A toy robot's white chest needs a contrasting collar below the neck, as a separate piece. Datum: x from the middle, y forward from the side seam, z up from the floor.

- The chest is a smooth loft. Half width / front depth by height: 45/35.3 at z 168, 43.5/33 at 177, 41/29 at 184, 38.7/22.5 at 189, 36.5/15 at 192.5, 32/10 at 196, 25.5/6 at 200. Its sections are superellipses of power 2.4, rising to 3 at the top.
- The chest wall is 2 mm thick, with two 2.6 mm holes along y at x ±14.5, z 182.5.
- A round ornament, 24.2 mm across, is centred at x 0, z 166. The collar must fit round its top.
- It carries no load, but mustn't offer a child's fingernail an edge to lift.
- 60,000 a year.

The collar has to follow a doubly curved chest, so I take its back from the chest's own surface and make it an even 1.2 mm thick. A flat strip would stand off at the ends and invite a fingernail.

It is moulded in blue ABS, which cements well to a chest of the same plastic and needs no paint line.

The outline is drawn on a plane that leans with the upper chest. It is a shallow V, 53.6 mm across, with horns that rise toward the neck. A round cut-out that starts at 24.4 mm clears the ornament and leaves a band about 6 mm high at the middle.

Two 2.5 mm pegs enter the 2.6 mm holes. They place the collar while the cement sets. Both point straight back, along the mould's opening direction, so the tool needs no slides.

CAD program (CadQuery, mm):

```python
"""Collar trim. Here y runs backward from the side seam, so the front of the chest lies at negative y."""

import math
import cadquery as cq


def mirrored(half):
    """A whole outline from its right half."""
    return [*half, *((-p[0], *p[1:]) for p in reversed(half) if p[0])]


def centred(rows):
    """Rows (station, half width, ...) of a body that is symmetric."""
    return tuple((r[0], -r[1], *r[1:]) for r in rows)


DRAFT = 1.0
FIT = 0.2  # running clearance on a diameter
TRIM = 1.2
TORSO = centred((  # height, half width, front, back, fullness in front and behind
    (96.5, 9, -4, 6, 2.2, 2.4), (98, 16, -10, 11, 2.2, 2.4), (102, 22, -19, 18, 2.0, 2.6), (108, 26, -24.5, 23, 1.9, 2.8),
    (116, 29, -27.5, 26, 1.8, 3.0), (126, 31, -29, 27.5, 1.8, 3.0), (136, 32.3, -31, 28, 1.9, 3.0), (143, 34, -32.7, 28, 2.1, 3.0),
    (150, 39, -34.3, 28, 2.2, 3.0), (158, 43, -35.3, 28, 2.3, 3.0), (168, 45, -35.3, 28, 2.4, 3.0), (177, 43.5, -33, 27.5, 2.4, 3.0),
    (184, 41, -29, 26, 2.4, 3.0), (189, 38.7, -22.5, 23.5, 2.4, 3.0), (192.5, 36.5, -15, 22, 2.6, 3.2), (196, 32, -10, 21, 3, 3.5),
    (200, 25.5, -6, 20, 3, 4), (202.5, 20.5, -3, 19.5, 3, 4)))
CHEST = (0, 166)
CHEST_RING_D = 24.2
COLLAR = mirrored([(0, -16.2, 24), (16, -10.6, 22), (26.8, 6.3), (17.6, 12.5), (11.3, -0.8, 11), (0, -4.1, 13)])  # on the slope of the chest
COLLAR_SLOPE = ((0, -24, 186), (0, -1, 0.6))
COLLAR_PEGS = [(-14.5, 182.5), (14.5, 182.5)]
PEG_D = 2.5


def lean(depth, angle=DRAFT):
    return abs(depth) * math.tan(math.radians(angle))


def running(steps):
    """The distance run before the first step and after each one."""
    run = [0]
    for step in steps:
        run.append(run[-1] + step)
    return run


def reached(run, s):
    """The index of the last distance in run that is not beyond s."""
    return sum(r <= s for r in run) - 1


def eased(rows, count):
    """Rows at even steps, on curves that pass through the given ones and never overshoot them."""
    steps = [math.hypot(b[0] - a[0], max(abs(v - u) for u, v in zip(a[1:5], b[1:5]))) for a, b in zip(rows, rows[1:])]
    rates = [[(v - u) / h for u, v in zip(a, b)] for a, b, h in zip(rows, rows[1:], steps)]
    slopes = [rates[0], *([2 * p * q / (p + q) if p * q > 0 else 0 for p, q in zip(a, b)] for a, b in zip(rates, rates[1:])), rates[-1]]
    run, out = running(steps), []
    for i in range(count):
        s = run[-1] * i / (count - 1)
        k = min(reached(run, s), len(steps) - 1)
        t, h = (s - run[k]) / steps[k], steps[k]
        out.append([(1 + 2 * t) * (1 - t) ** 2 * a + t * (1 - t) ** 2 * h * p + t * t * (3 - 2 * t) * b + t * t * (t - 1) * h * q
                    for a, b, p, q in zip(rows[k], rows[k + 1], slopes[k], slopes[k + 1])])
    return out


def section(station, u0, u1, low, high, full_low, full_high):
    """One level section of a sculpted body: u0 to u1 wide on the seam, low to high across it. Fullness 2 is an ellipse and 6 nearly square; both halves lean in from the seam."""
    middle, half, edges = (u0 + u1) / 2, (u1 - u0) / 2, []
    for rise, power in ((low, full_low), (high, full_high)):
        slant, fine = min(lean(rise, 2 * DRAFT), 0.6 * half), []
        for k in range(401):
            c, up = math.cos(k * math.pi / 400), math.sin(k * math.pi / 400) ** (2 / power) if 0 < k < 400 else 0
            fine.append(complex(middle + (half - slant * up) * math.copysign(abs(c) ** (2 / power), c), rise * up))
        run = running(abs(b - a) for a, b in zip(fine, fine[1:]))
        marks = [(reached(run, s), s) for s in (run[-1] * k / 12 for k in range(1, 12))]
        points = [fine[0], *(fine[i] + (fine[i + 1] - fine[i]) * (s - run[i]) / (run[i + 1] - run[i]) for i, s in marks), fine[-1]]
        ways = [cq.Vector(-slant, way * rise, 0).normalized() * (run[-1] / 12) for way in (1, -1)]
        edges.append(cq.Edge.makeSpline([cq.Vector(p.real, p.imag, station) for p in points], ways, parameters=list(range(13)), scale=False))
    return cq.Wire.assembleEdges(edges)


def sculpted(rows, outset=0.0):
    """A smooth body lofted upward through rows (station, u0, u1, low, high, fullness low, fullness high).
    With outset it lies that far outside (a trim)."""
    fine, even = eased(rows, 1500), eased(rows, max(12, 2 * len(rows)))
    first, last = rows[0][0], rows[-1][0]
    start, end = first - outset / 2, last + outset / 2
    sections = []
    for row in even:
        station = start + (row[0] - first) * (end - start) / (last - first)
        if outset:
            near = [(r, math.sqrt(outset ** 2 - (r[0] - station) ** 2)) for r in fine if abs(r[0] - station) < outset]
            sides = [way * max(way * r[i] + depth for r, depth in near) for i, way in ((1, -1), (2, 1), (3, -1), (4, 1))]
            row = [station, *sides, *min(near, key=lambda n: abs(n[0][0] - station))[0][5:]]
        sections.append(section(*row))
    return cq.Workplane(obj=cq.Solid.makeLoft(sections))


def collar_region():
    corners = [c[:2] for c in COLLAR]
    sketch = cq.Sketch().polygon([*corners, corners[0]])
    for x, y, *radius in COLLAR:
        if radius:
            sketch = sketch.reset().vertices(cq.selectors.NearestToPointSelector((x, y, 0))).fillet(radius[0])
    slope = cq.Plane(COLLAR_SLOPE[0], (1, 0, 0), COLLAR_SLOPE[1])
    return cq.Workplane(slope).workplane(offset=-14).placeSketch(sketch.reset()).extrude(24)


chest_ring = (
    cq.Workplane("XZ", origin=(CHEST[0], -25, CHEST[1]))
    .circle((CHEST_RING_D + FIT) / 2)
    .extrude(15, taper=-DRAFT)
)
pegs = (
    cq.Workplane("XZ", origin=(0, -26.5, 0))
    .pushPoints(COLLAR_PEGS)
    .circle(PEG_D / 2)
    .extrude(13.5)
    .intersect(sculpted(TORSO, TRIM / 2))
)
collar = (
    sculpted(TORSO, TRIM)
    .intersect(collar_region())
    .cut(sculpted(TORSO))
    .cut(chest_ring)
    .union(pegs)
)

result = collar
```
